Laboratory staff tighten this nut to clamp thermocouple wires in a bottle cap, and slacken it to free them. Heights are from the top of the threaded steel body it runs on.

- Body: 7/16-20 UNF thread down to -6.5 mm, a 9.4 mm neck to -9.0 mm, then a cone that starts at 11.5 mm across and widens by 0.81 mm for each millimetre down.
- It pushes a loose steel ring, 9.5 mm across, whose top is at +3.3 mm when finger tight. Two more turns, 2.54 mm, must be free.
- A 5.4 mm rubber nose carrying the wires rises through the ring to +4.5 mm.
- When finger tight, nothing may stand above +10 mm.
- Run down by fingers, finished with a common open spanner; survives 1.5 N m.
- Steamed at 121 °C.
- We need 2,000 a year.

Hexagon bar in 316L, 14 mm across flats, gives spanner flats without milling and leaves 1.4 mm of wall outside the thread. A slug is sawn off, then bored, screw-cut and crowned.

The nut is 12.7 mm long, and its top stands at +5.3 mm when finger tight. A 2 mm end wall with a flat inner shoulder pushes the ring, and its 6.2 mm hole clears the rubber nose.

Behind the thread is a relief, 11.3 mm across and 2.5 mm long. The tool runs out there, and the body's thread enters it over the last part of the two turns. At least 4.7 mm of thread stays engaged throughout the clamping travel.

Fully down, the open end passes the top of the body's cone. The mouth therefore flares at 30 degrees a side to 13 mm, which leaves a thin 0.4 mm lip at its end.

The part in build123d (millimetres):

```python
"""Nut; z = 0 is its open end, 7.4 mm below the top of the body when finger tight, and z runs up to the end wall."""

from math import cos, radians, tan
from build123d import *

THREAD_D = 11.11
EDGE = 0.3
NUT_AF, NUT_H, NUT_HOLE = 14, 12.7, 6.2
CROWN_D, CROWN_H, NUT_CHAMFER = 13.8, 2.6, 35
NUT_ROOF, NUT_RELIEF_D, NUT_RELIEF_L = 2, 11.3, 2.5  # the body's thread runs on into the relief
NUT_MOUTH_D, NUT_MOUTH_ANGLE = 13, 30  # passes over the top of the body's cone
NUT_DEPTH = NUT_H - NUT_ROOF
NUT_MOUTH_L = (NUT_MOUTH_D - THREAD_D) / 2 / tan(radians(NUT_MOUTH_ANGLE))
NUT_THREAD_TO = NUT_DEPTH - NUT_RELIEF_L
CORNER_D = NUT_AF / cos(radians(30))
CORNER_H = (CORNER_D - CROWN_D) / 2 * tan(radians(NUT_CHAMFER))

with BuildPart() as nut:
    with BuildSketch():
        RegularPolygon(CORNER_D / 2, 6)
    extrude(amount=NUT_H)
    # round crown, and chamfers on the hexagon's corners
    with BuildSketch(Plane.XZ):
        Polygon((CROWN_D / 2, 0), (CORNER_D / 2, 0), (CORNER_D / 2, CORNER_H), align=None)
        Polygon((CROWN_D / 2, NUT_H - CROWN_H), (CORNER_D / 2, NUT_H - CROWN_H - CORNER_H),
                (CORNER_D / 2, NUT_H), (CROWN_D / 2, NUT_H), align=None)
    revolve(axis=Axis.Z, mode=Mode.SUBTRACT)
    # mouth, thread, relief and wire entry
    with BuildSketch(Plane.XZ):
        Polygon((0, 0), (NUT_MOUTH_D / 2, 0), (THREAD_D / 2, NUT_MOUTH_L), (THREAD_D / 2, NUT_THREAD_TO),
                (NUT_RELIEF_D / 2, NUT_THREAD_TO), (NUT_RELIEF_D / 2, NUT_DEPTH), (0, NUT_DEPTH), align=None)
    revolve(axis=Axis.Z, mode=Mode.SUBTRACT)
    Hole(NUT_HOLE / 2)
    chamfer(nut.faces().sort_by(Axis.Z)[-1].edges(), EDGE)

result = nut.part
```
